- Carries the rotor of a 750 W servo motor and drives the machine.
- Datum: mounting face, rearward positive.
- Output end: 19 h6, tip at -35 mm; key 6 x 6 x 25 mm centred at -19.5 mm, its seat 15.5 mm from the far side; M6 thread in the end.
- Lip seal on 20 mm, 0.5 to 5.5 mm.
- Bearings: bore 20 mm from 7 to 21 mm, bore 15 mm from 96 to 107 mm.
- Rotor stack and end plates: bore 22 mm, 32 to 93 mm, fitted from the rear. The stack, from 35 to 90 mm, has a tab 3.8 mm wide reaching in to 9.8 mm from the axis.
- Encoder: 8 mm bore, 116.65 to 145.15 mm. Of its two set screws at 142.65 mm, one must always meet the same side of the shaft.
- Loads: 7.1 N m peak; 390 N across at -19.5 mm; 150 N inward at the tip. 3,000 rpm.
- 20,000 a year.

Rotor, rear bearing and encoder go on from the rear, so the diameters climb from the 8 mm tail through 12, 15, 19 and 22 mm to one 26 mm collar. The collar's front stops the front bearing and its rear stops the rotor.

Bending peaks at the front bearing: 390 N x 33.5 mm = 13,100 N mm, or 17 MPa on 20 mm. Plain C45 is ample for strength. It is turned, milled, and ground between the centres in its two ends. Left soft, though, it would miss what the seal needs: the lip rubs at 3.1 m/s, which calls for at least 45 HRC, and unhardened C45 lies far below that, so the lip would wear a groove and leak. So the 20 mm band under the seal, from 0.5 to 5.5 mm, is induction hardened ahead of grinding, to at least 45 HRC and still 0.3 mm deep once ground. Undercuts 0.25 mm deep let the wheel run out at both bearing shoulders and at the tail.

The rotor seat is 22.02 mm for a press fit, and a groove 4 mm wide keys the stack's tab. A flat on the tail takes one of the encoder's set screws. Keyway, groove and flat all lie on one side, so magnets and encoder share one angle.

CAD program (CadQuery, mm):

```python
"""Shaft."""

import math
import cadquery as cq

FLANGE_T = 8
M6 = 6
LEAD_IN = 0.5
HOUSING_L = 93
HOUSING_AT = FLANGE_T
REAR_AT = HOUSING_AT + HOUSING_L
FRONT_BEARING = (20, 47, 14, 7.9)
REAR_BEARING = (15, 35, 11, 6)
FRONT_BEARING_AT = 7
REAR_BEARING_AT = 96
BEARING_GRIP = 0.007  # k5; of their C3 clearance the bearings keep about 0.005 when warm
SHOULDER_AT = FRONT_BEARING_AT + FRONT_BEARING[2]
WAVE_AT = REAR_BEARING_AT + REAR_BEARING[2]
REAR_T = 10.5
PAD_H = 1.5
COVER_AT = REAR_AT + REAR_T
PAD_AT = COVER_AT + PAD_H
SHAFT_D = 19
SHAFT_OUT = 35
SHAFT_CHAMFER = 1
SHAFT_STEP_AT = -1
SHAFT_STEP_L = 1.4  # behind it the seal's band, 0.5 to 5.5, is induction hardened to at least 45 HRC
SHAFT_THREAD = (M6, 20)
SHAFT_DRILL = (5, 24)
TIP_CENTRE = (6.4, 9.6)  # 60 degree centre DIN 332-D M6: counterbore and mouth
TIP_RELIEF = 5  # the thread begins this deep, clear of the centre
KEY = (25, 6, 6)
KEY_AT = -19.5
KEYWAY_FLOOR = 15.5 - SHAFT_D / 2
COLLAR_D = 26
CORE_BORE = 22
CORE_GRIP = 0.02  # 160 MPa in the sheets, pressed on with 26 kN
CORE_LEAD_IN = 1.8
REAR_SHOULDER_D = 19
NECK_D = 12
TAIL_D = 8
TAIL_L = 29
TAIL_PLAY = 0.02
TAIL_FLAT = (3.5, 6)  # for the first set screw of the encoder's hub, in line with a north pole: from the axis, and its length
TAIL_CENTRE = (1.6, 3.35)  # 60 degree centre DIN 332-A: pilot and mouth
TAIL_PILOT = 3.2
TAB_GROOVE = (4, 1.4)
SHEET = 0.5
SHEETS = 110
STACK_L = SHEET * SHEETS
STACK_AT = 35
STACK_END = STACK_AT + STACK_L
PLATE_T = 3
CORE_AT = STACK_AT - PLATE_T
CORE_END = STACK_END + PLATE_T + 0.5
TAB_GROOVE_FROM = STACK_AT - 0.5
SPRING_T = 0.15
SPRING_RISE = 4.5
ENCODER_HUB_OUT = 1
HUB_GAP = 1  # to the shaft's shoulder: the spring plate places the encoder, and then its hub is locked
ENCODER_AT = PAD_AT + SPRING_RISE + SPRING_T
TAIL_AT = ENCODER_AT - ENCODER_HUB_OUT - HUB_GAP
UNDERCUT = (1.5, 0.25)
UNDERCUTS = [(FRONT_BEARING[0], SHOULDER_AT - UNDERCUT[0]), (REAR_BEARING[0], REAR_BEARING_AT), (TAIL_D, TAIL_AT)]


def lean(length, draft):
    return length * math.tan(math.radians(draft))


def tapped_outline(thread, drill, mouth, way):
    """(r, z) of a blind tapped hole on the axis, from its countersunk mouth to the drill's point."""
    (d, deep), (core, drilled) = thread, drill
    steps = [(d / 2 + 0.2, 0), (d / 2, 0.2), (d / 2, deep), (core / 2, deep), (core / 2, drilled), (0, drilled + lean(core / 2, 20))]
    return [(r, mouth + way * z) for r, z in steps]


def centre_outline(pilot, mouth):
    """(r, depth) of a 60 degree centre."""
    return [(mouth / 2, 0), (pilot / 2, lean((mouth - pilot) / 2, 60))]


def shaft_outline():
    """(r, z) from the tip to the tail, as ground."""
    end, front, collar, core = SHAFT_D / 2, (FRONT_BEARING[0] + BEARING_GRIP) / 2, COLLAR_D / 2, (CORE_BORE + CORE_GRIP) / 2
    shoulder, rear, neck, tail = REAR_SHOULDER_D / 2, (REAR_BEARING[0] + BEARING_GRIP) / 2, NECK_D / 2, (TAIL_D - TAIL_PLAY) / 2
    return [(end - SHAFT_CHAMFER, -SHAFT_OUT), (end, SHAFT_CHAMFER - SHAFT_OUT), (end, SHAFT_STEP_AT), (front, SHAFT_STEP_AT + SHAFT_STEP_L),
            (front, SHOULDER_AT), (collar - LEAD_IN, SHOULDER_AT), (collar, SHOULDER_AT + LEAD_IN), (collar, CORE_AT), (core, CORE_AT),
            (core, CORE_END), (core - LEAD_IN, CORE_END + CORE_LEAD_IN), (shoulder, CORE_END + CORE_LEAD_IN), (shoulder, REAR_BEARING_AT), (rear, REAR_BEARING_AT),
            (rear, WAVE_AT), (rear - LEAD_IN, WAVE_AT + 2 * LEAD_IN), (neck, WAVE_AT + 2 * LEAD_IN), (neck, TAIL_AT), (tail, TAIL_AT),
            (tail, TAIL_AT + TAIL_L - LEAD_IN), (tail - LEAD_IN, TAIL_AT + TAIL_L)]


def ring(bore, outside, length, z=0):
    return cq.Workplane("XY", origin=(0, 0, z)).circle(outside / 2).circle(bore / 2).extrude(length)


relief, pilot = TIP_CENTRE[0] / 2, TAIL_CENTRE[0] / 2
tip = [*centre_outline(*TIP_CENTRE), (relief, TIP_RELIEF), (M6 / 2, TIP_RELIEF + lean(relief - M6 / 2, 20)), *tapped_outline(SHAFT_THREAD, SHAFT_DRILL, 0, 1)[2:]]
tail = [*centre_outline(*TAIL_CENTRE), (pilot, TAIL_PILOT), (0, TAIL_PILOT + lean(pilot, 20))]
outline = [(r, z - SHAFT_OUT) for r, z in tip[::-1]] + shaft_outline() + [(r, TAIL_AT + TAIL_L - z) for r, z in tail]
shaft = cq.Workplane("XZ").polyline(outline).close().revolve(360, (0, 0, 0), (0, 1, 0))
for d, start in UNDERCUTS:
    shaft = shaft.cut(ring(d - 2 * UNDERCUT[1], COLLAR_D, UNDERCUT[0], start))

keyway = (
    cq.Workplane("ZX")
    .workplane(offset=KEYWAY_FLOOR)
    .center(KEY_AT, 0)
    .slot2D(*KEY[:2])
    .extrude(KEY[2])
)
tab_groove = (  # clocks the laminations
    cq.Workplane("ZX")
    .workplane(offset=CORE_BORE / 2 - TAB_GROOVE[1])
    .center((TAB_GROOVE_FROM + REAR_BEARING_AT) / 2, 0)
    .slot2D(REAR_BEARING_AT - TAB_GROOVE_FROM + TAB_GROOVE[0], TAB_GROOVE[0])
    .extrude(KEY[2])
)
tail_flat = (
    cq.Workplane("XY", origin=(0, TAIL_FLAT[0], TAIL_AT + TAIL_L - TAIL_FLAT[1]))
    .box(TAIL_D, TAIL_D, TAIL_FLAT[1], centered=(True, False, False))
)

result = shaft.cut(keyway).cut(tab_groove).cut(tail_flat)
```
